Half of a toy car's tail hangs behind the robot's knee and folds up through 96 degrees to close the car. It turns on a pin 3.8 mm across, the datum, between two cheeks 4.2 mm apart; x is outward from the middle of that gap, y backward and z up with the flap hanging open. It must stay where it is put against its own weight. The car's two halves meet at x −6.9. There the other flap pushes in a tab 2.4 mm high (z 6.4 to 8.8) and 1.4 thick (y 10.8 to 12.2), which reaches x −3.6, and this flap must hold it so that the tail doesn't gape. Children fold it often. The order is 100,000 a year.

Holding a pose and holding the tab are both done with springs moulded into the flap, in ABS.

The hinge is an eye on an arm, 4 mm wide to run between the cheeks and 6.4 mm across. It is slit, and two flats stand 0.1 mm into the pin. Because the bore lies across the mould's opening, a slide forms it.

The tab enters between two ribs on the inside of the skin. They are 2.2 mm apart at their roots, and with their draft 2.25 mm at the tab, which is 2.4 mm high, so each is pushed aside by up to 0.08 mm and nips it. They stand about 3 mm tall, enough to cover the tab's thickness.

The skin is 1.4 mm thick, polished outside, and lies up to about 16 mm behind the pin. With its draft it stops at x −6.45 on the outside, so 0.45 mm is left to the meeting plane. Lamp and vents are sunk 0.35 mm.

The ribs are 0.8 mm thick, and the bore's slide also hollows the arm from its −x side, between eye and skin, to walls of 0.8 mm. Ribs of 1.2 mm and a solid arm, about 4 by 5 mm, would be too thick behind a skin of 1.4 mm, and would leave sink marks in its polished face; 0.8 mm is 57% of that skin. Behind the lamp and vents only 1.05 mm of skin is left, and a faint mark may still show there. The eye's back stays 1.9 mm thick, because its jaws spring from it.

CAD program (CadQuery, mm):

```python
"""Tail flap left."""

import math
import cadquery as cq

WALL = 1.4
RIB = 0.8  # ribs and the arm's walls, thin so that the polished skin doesn't sink over them
DRAFT = 1.0
CORE_DRAFT = 0.6  # bosses, ribs and bores
RELIEF = 0.35  # depth of windows, lamps and door seams
LEAD = 0.3  # lead-in chamfer of pegs and sockets
NIP, SNUG, SLIT, FLAT_ANGLE = 0.1, 0.05, 1.0, 55  # the bore is SNUG over the pin; the flats lie either side of the slit
FLAP_PIN_D = 3.8
FLAP_EYE_R = 3.2
FLAP_EYE_HALF = 2.0
FLAP_SKIN = [
    (-4.6, (-11, 14), (4, 13.4, 5), (12.2, 9.8, 3), (14.2, -4)),
    (3.4, (-11, 15.8), (4, 15, 5), (12.6, 10.8, 3), (14.5, -4)),
    (10, (-11, 15.8), (4, 14.8, 5), (12.6, 10.4, 3), (14.5, -4)),
    (13.4, (-11, 13.2), (4, 12.4, 5), (12.4, 8.6, 3), (14.3, -4)),
    (19.4, (-11, 11.8), (4, 10.8, 4), (11.8, 6.4, 3), (13.6, -4)),
    (25.4, (-11, 11.4), (3.5, 10.2, 4), (10.8, 4.8, 3), (12.8, -4))]
FLAP_OUTLINE = [(-6.6, -1.2), (17, -2.2), (17, 15.2), (6.2, 16, 1), (6, 22, 1), (-6.6, 21.6, 0.6)]
FLAP_PROFILE = [(20, -3.6), (9.4, -3.6), (5.6, 3, 12), (1.8, 10), (5.6, 15), (5.4, 26), (20, 26)]
FLAP_TAB, FLAP_TAB_Y = (6.4, 8.8), (10.8, 12.2)
SKIN_STEPS = 8  # loft sections to a span of the skin


def outline(plane, h, corners):
    """A closed wire on YZ at x = h, or on XZ at y = h: a polygon whose corners (u, v, radius) are rounded."""
    points = [cq.Vector(*c[:2]) for c in corners]
    count = len(points)
    ways = [(points[(k + 1) % count] - points[k]).normalized() for k in range(count)]
    reach = [(c[2] if len(c) > 2 else 0) * math.tan(ways[k - 1].getAngle(ways[k]) / 2) for k, c in enumerate(corners)]
    start = points[0] + ways[0] * reach[0]
    wire = cq.Workplane(plane, origin=(h, 0, 0) if plane == "YZ" else (0, h, 0)).moveTo(start.x, start.y)
    for k in [*range(1, count), 0]:
        before, after = points[k] - ways[k - 1] * reach[k], points[k] + ways[k] * reach[k]
        wire = wire.lineTo(before.x, before.y)
        if reach[k]:
            wire = wire.tangentArcPoint((after.x, after.y), relative=False)
    return wire.close()


def inset(corners, by):
    """The polygon moved inward by one distance, or by one for each side."""
    count = len(corners)
    by = by if isinstance(by, list) else [by] * count
    sides = list(zip(corners, corners[1:] + corners[:1]))
    hand = math.copysign(1, sum(a[0] * b[1] - b[0] * a[1] for a, b in sides))
    normals = [cq.Vector(a[1] - b[1], b[0] - a[0]).normalized() * hand for a, b in sides]
    moved = []
    for k, c in enumerate(corners):
        before, after = normals[k - 1], normals[k]
        bend = before.cross(after).z
        shift = (before + after) * ((by[k - 1] + by[k]) / 2 / (1 + before.dot(after)))
        shift += (after - before) * ((by[k] - by[k - 1]) / 2 / max(1 - before.dot(after), 0.3))
        radius = c[2] - math.copysign(1, bend * hand) * by[k] if len(c) > 2 and c[2] else 0
        moved.append((c[0] + shift.x, c[1] + shift.y, radius))
    return moved


def box(u0, u1, v0, v1, radius=0):
    return [(u0, v0, radius), (u1, v0, radius), (u1, v1, radius), (u0, v1, radius)]


def pad(plane, corners, start, end, draft=DRAFT):
    """Extrudes an outline from start to end; it narrows by the draft."""
    near = outline(plane, start, corners)
    if not draft:
        return near.extrude(end - start if plane == "YZ" else start - end)
    far = outline(plane, end, inset(corners, abs(end - start) * math.tan(math.radians(draft))))
    return cq.Workplane(obj=cq.Solid.makeLoft([near.val(), far.val()], True))


def slit_eye(mouth, end, d, slit, reach):
    """The bore along x for a pin of diameter d, slit at an angle as far as reach. Its flats press on the pin."""
    base = cq.Workplane("YZ", origin=(mouth, 0, 0))
    length = end - mouth
    hole = base.circle((d + SNUG) / 2).extrude(length)
    for angle in (FLAT_ANGLE, -FLAT_ANGLE):
        flat = (
            cq.Workplane("YZ", origin=(mouth, 0, 0))
            .transformed(rotate=(0, 0, slit + angle))
            .center((d / 2 - NIP + d) / 2, 0)
            .rect(d / 2 + NIP, d)
            .extrude(length)
        )
        hole = hole.cut(flat)
    h0, h1 = mouth - 0.05, mouth + LEAD + 0.2
    lead = (
        cq.Workplane("XY")
        .polyline([(h0, 0), (h0, (d + SNUG) / 2 + LEAD), (h1, d / 2 - 0.2), (h1, 0)])
        .close()
        .revolve(360, (0, 0, 0), (1, 0, 0))
    )
    gap = (
        cq.Workplane("YZ", origin=(mouth, 0, 0))
        .transformed(rotate=(0, 0, slit))
        .center(reach / 2, 0)
        .rect(reach, SLIT)
        .extrude(length)
    )
    return hole.union(lead).union(gap)


def eased(rows):
    """Bezier control rows along a skin, three to a span, on curves through the given rows that never overshoot them."""
    flat = [[r[0], *(n for c in r[1:] for n in (*c, 0)[:3])] for r in rows]
    rates = [[(v - u) / (b[0] - a[0]) for u, v in zip(a, b)] for a, b in zip(flat, flat[1:])]
    inner = [[2 * p * q / (p + q) if p * q > 0 else 0 for p, q in zip(a, b)] for a, b in zip(rates, rates[1:])]
    ends = [[1.4 * r - 0.4 * s for r, s in zip(rates[k], inner[k])] for k in (0, -1)]
    slopes, controls = [ends[0], *inner, ends[1]], [flat[0]]
    for a, b, p, q in zip(flat, flat[1:], slopes, slopes[1:]):
        third = (b[0] - a[0]) / 3
        controls += [[u + third * s for u, s in zip(a, p)], [v - third * s for v, s in zip(b, q)], b]
    return [(r[0], [tuple(r[j:j + 3]) for j in range(1, len(r), 3)]) for r in controls]


def square_corner(corners):
    return [*corners, (corners[0][0], corners[-1][1], 0)]


def section(rows, t):
    """The skin's closed wire at t (0 to 1) along a span of four control rows."""
    weights = [(1 - t) ** 3, 3 * t * (1 - t) ** 2, 3 * t * t * (1 - t), t ** 3]
    edges = []
    for patch in zip(*rows):
        poles = [sum((p * w for p, w in zip(column, weights)), cq.Vector(0, 0, 0)) for column in zip(*patch)]
        edges.append(cq.Edge.makeBezier(poles))
    return cq.Wire.assembleEdges(edges)


def flap_skin(depth=0.0):
    """A car panel's body, lofted through its rows, depth below its surface."""
    stations = [(h, square_corner(corners)) for h, corners in eased(FLAP_SKIN)]
    sections = []
    for k, (h, corners) in enumerate(stations):
        (h0, before), (h1, after) = stations[max(k - 1, 0)], stations[min(k + 1, len(stations) - 1)]
        count, depths = len(corners), []
        for i in range(count):
            j = (i + 1) % count
            side = (cq.Vector(*corners[j][:2]) - cq.Vector(*corners[i][:2])).normalized()
            drift = cq.Vector(
                after[i][0] + after[j][0] - before[i][0] - before[j][0],
                after[i][1] + after[j][1] - before[i][1] - before[j][1],
            ) * (1 / (2 * (h1 - h0)))
            depths.append(depth * math.hypot(1, side.cross(drift).z))
        points = [cq.Vector(c[0], c[1], h) for c in inset(corners, depths)]
        ways = [points[(i + 1) % count] - points[i] for i in range(count)]
        blends = [min(c[2], 0.45 * ways[i - 1].Length, 0.45 * ways[i].Length) for i, c in enumerate(corners)]
        curves = []
        for i, p in enumerate(points):
            into, out, j = ways[i - 1].normalized(), ways[i].normalized(), (i + 1) % count
            if blends[i]:
                curves.append([p - into * blends[i], p, p + out * blends[i]])
            curves.append([p + out * blends[i], points[j] - out * blends[j]])
        sections.append(curves)
    faces = []
    for k in range(0, len(sections) - 1, 3):
        span = cq.Solid.makeLoft([section(sections[k:k + 4], n / SKIN_STEPS) for n in range(SKIN_STEPS + 1)])
        faces += [f for f in span.Faces() if f.geomType() != "PLANE"]
    faces += [cq.Face.makeFromWires(section(sections[:4], 0)), cq.Face.makeFromWires(section(sections[-4:], 1))]
    return cq.Workplane(obj=cq.Solid.makeSolid(cq.Shell.makeShell(faces)))


def make_tail_flap():
    lamp = [(-8, 2.8), (3, 2.6), (8, 0.2), (11.2, 0, 0.3), (9.4, 3, 2), (-0.6, 5), (-2, 6.8, 0.3), (-8, 6.8)]
    vents = [box(x, x + 3.2, -0.4, 1.8, 0.3) for x in (-5.6, -1.6, 2.4)]
    r = FLAP_EYE_R

    arm = pad("XZ", box(-FLAP_EYE_HALF - 0.11, FLAP_EYE_HALF + 0.11, -5, 8), 15, -4, 0.5)
    arm = arm.intersect(pad("YZ", [(-r, -r, r - 0.1), (2, -r, r - 0.1), (4.6, -1.8, 2), (14.2, -1.7), (14.6, r + 0.12), (-r, r - 0.03, r - 0.1)], -3, 3, 0))
    arm = arm.cut(slit_eye(-FLAP_EYE_HALF - 0.05, FLAP_EYE_HALF + 0.2, FLAP_PIN_D, 180, 5))
    arm = arm.cut(pad("YZ", [(r + 0.6, -1, 0.5), (15, -0.9), (15, 2.5), (r + 0.6, 2.45, 0.5)], -FLAP_EYE_HALF - 1, FLAP_EYE_HALF + 0.05 - RIB, CORE_DRAFT))  # the bore's slide hollows the arm as far as the skin

    marks = pad("XZ", lamp, 18, 8.8, 0)
    for vent in vents:
        marks = marks.union(pad("XZ", vent, 18, 8.8, 0))
    marks = marks.cut(flap_skin(RELIEF))

    room = flap_skin(WALL).cut(pad("XZ", box(-9, 9, 20.5, 28), 5, 14, -DRAFT))  # boot lip

    flap = (
        flap_skin()
        .cut(marks)
        .cut(room)
        .intersect(pad("XZ", FLAP_OUTLINE, -2, 18, 0.5))
        .intersect(pad("YZ", FLAP_PROFILE, -9, 19, 0))
        .union(arm)
    )
    # two spring ribs nip the right flap's tab
    for z, way in zip(FLAP_TAB, (-1, 1)):
        rib = box(-6.4, -3.2, *sorted((z - way * NIP, z + way * (RIB - NIP))), 0.3)
        flap = flap.union(pad("XZ", rib, 14.8, FLAP_TAB_Y[0], 0.5))
    return flap


result = make_tail_flap()
```
